A track sprocket on a mower has its outer end held by a bearing. This part is the fixed journal inside that bearing, carried by a steel plate that stands inside the track's loop, just outboard of the sprocket.

Positions run outward from the bearing's inboard face.

- Bearing: self-aligning, 15 mm bore, 14 mm wide. Its outer ring is pressed into the turning hub.
- The bearing must be free to shift about 1.5 mm outward, so that welded parts don't load it endways.
- Carrying plate: S235, from 17.1 to 33 mm, with a 15.1 mm bore. Nothing may stand out beyond it.
- Radial load: up to 2,100 N from the track.
- The joint in the plate is permanent.
- 1,200 a year, outdoors.

I check bending first. The load acts at the bearing's middle, 10.1 mm from the plate: 2,100 × 10.1 = 21 N m. On a 15 mm diameter that is 64 MPa, so plain S235 is strong enough, and it welds well to a plate of the same steel.

The part is turned from bar. Its journal takes up the first 15.5 mm, which is the bearing plus 1.5 mm of float. At a full 15 mm it could be 0.008 mm too thick for the bearing's bore, and the ring would then stick instead of floating. So the journal is turned to f6, 14.973 to 14.984 mm, and drawn at 14.98 mm. That leaves the ring 0.008 to 0.027 mm of room, which paint would fill, so the journal is masked when the welded plate is painted, and greased against rust. A 19 mm collar follows, only 1.6 mm thick. It stops the bearing on one side and seats against the plate on the other, so it sets the depth before welding.

The tail is a full 15 mm and ends 0.5 mm inside the plate's outer face, where the weld goes. The bead is higher than that recess is deep, so it must be ground flush with the plate. Chamfered ends help it into both bores.

The part in CadQuery (millimetres):

```python
"""Stub axle."""

import cadquery as cq

ARCH_T = 15.88
SIDE_X = 306  # outer face of a side plate
BEAM_X = 438
GEAR_W = 42
HUB_X = SIDE_X + GEAR_W + 4
HUB_L = 67
STUB_D = 15
STUB_W = 14
STUB_COLLAR = 19.05
STUB_FLOAT = 1.5
STUB_SLIDE = 0.02  # the bearing's ring slides on an f6 journal, 14.973 to 14.984, free of paint
STUB_SEAT = (STUB_D - STUB_SLIDE) / 2

STUB_IN = HUB_X + HUB_L - STUB_W
STUB_L = BEAM_X - STUB_IN - 0.5
STUB = [(STUB_SEAT - 0.6, 0), (STUB_SEAT, 1), (STUB_SEAT, STUB_W + STUB_FLOAT), (STUB_COLLAR / 2, STUB_W + STUB_FLOAT), (STUB_COLLAR / 2, BEAM_X - ARCH_T - STUB_IN),
        (STUB_D / 2, BEAM_X - ARCH_T - STUB_IN), (STUB_D / 2, STUB_L - 1), (STUB_D / 2 - 1, STUB_L)]
points = [(0, 0), *STUB, (0, STUB_L)]

result = cq.Workplane("XZ").polyline(points).close().revolve(360, (0, 0), (0, 1))
```
